A breaker's main shaft turns 55° and must be stopped softly as it opens. At each end it needs a lever that runs onto an oil damper; the right one also carries a pin that works a switch. One design for both ends, 4,000 a year.

Positions are from the shaft's axis with the contacts open; angles run from straight back, upward.
- Shaft end: 32 mm across. On a 9 mm radius it has two 6 mm dowels at 145° and 325°, standing out 4 mm, and M6 threads at 55° and 235°.
- Damper: its flat button, 10 mm across, faces forward 35 mm below the axis, with its centre 4.5 mm outboard of the shaft's end face. Pressed home, it stands 24.8 mm back. It pushes with 0.5 kN over 10 mm.
- Switch pin: 8 mm thick, pressed in, at 34 mm radius and 235°; light load.
- A rod passes 8.5 mm outboard of the shaft's end face.

Indoors, dry.

The lever meets the damper up to 36 mm below the axis. That makes 0.5 kN x 36 mm = 18 N m, and it comes as a blow at every opening. Screws in clearance holes could slip, so the two dowels carry the torque: 18 N m / 18 mm = 1 kN each. They carry the damper's push of 0.5 kN as well. Even if one dowel took all of it, that makes 1500 / (6 x 4) = 63 MPa in the plate, which yields at 355.

One dowel sits in a reamed 6.03 mm hole, the other in a slot of the same width, 0.6 mm longer and pointing at the first. The slot forgives an error in the dowels' distance, but still bears square to their line, where the torque acts.

The lever is 4 mm S355 plate, laser-cut, with its round fits reamed and the slot milled from a 5 mm hole, then zinc plated. Flat and thin, it leaves 4.5 mm to the passing rod for the two M6 heads. Its nose, rounded to 8 mm, stays on the damper's flat button as the lever turns. A flank that touched the hub's round would strike the button's upper edge 4° too early, leaning by nearly 20°, and push the damper's rod sideways with nearly 0.2 kN; the nose would take over only in the last 1.4°. So the flank is cut back, between nose and hub, to a line that touches the nose's round and a circle of 12 mm radius about the shaft's axis. When the nose meets the button, this flank still leans 4° away from it. The hub keeps its 24 mm radius. At the corner where the flank meets it the plate is 45 mm wide, and 0.5 kN x 26 mm bends it with only 10 MPa. A 7.97 mm hole grips the switch pin; on the left it stays empty, so one part serves both ends.

The model, in OpenSCAD:

```openscad
// End lever. Dowelled to the shaft, it ends the opening stroke on an oil damper; the right one also carries the switch pin.
// Points are [back, up], with the shaft's axis at [85, 208]; x runs along the shaft.

$fn = 180;

function polar(centre, radius, angle) = centre + radius * [cos(angle), sin(angle)];

TIGHT = 0.03;  // off the hole for the switch pin, so that it grips
CLEAR_6 = 6.6;
POLE_SHAFT = [85, 208];
LINK_T = 4;
SWITCH_PIN = polar(POLE_SHAFT, 34, 235);
END_SCREWS = [for (a = [55, 235]) polar(POLE_SHAFT, 9, a)];
END_DOWELS = [for (a = [145, 325]) polar(POLE_SHAFT, 9, a)];
END_DOWEL_SEAT = 6.03;
END_SLOT = [for (off = [-0.3, 0.3]) polar(END_DOWELS[1], off, 325)];
STRIKE = polar(POLE_SHAFT, 37, 297);
STRIKE_R = 8;
FLANK_R = 12;  // the flank above the nose passes the shaft's axis at this distance; from 14.8 on it would meet the button before the nose

module discs(d, centres) {
    for (c = centres)
        translate(c) circle(d = d);
}

module slot(ends, wide) {
    hull() discs(wide, ends);
}

module outline() {
    hull() {
        translate(POLE_SHAFT) circle(24);
        translate(SWITCH_PIN) circle(9);
    }
    hull() {
        translate(POLE_SHAFT) circle(FLANK_R);
        translate(SWITCH_PIN) circle(9);
        translate(STRIKE) circle(STRIKE_R);
    }
}

module lever() {
    rotate([90, 0, 90])
        linear_extrude(LINK_T)
            difference() {
                outline();
                discs(CLEAR_6, END_SCREWS);
                discs(END_DOWEL_SEAT, [END_DOWELS[0]]);
                slot(END_SLOT, END_DOWEL_SEAT);
                discs(8 - TIGHT, [SWITCH_PIN]);
            }
}

lever();
```
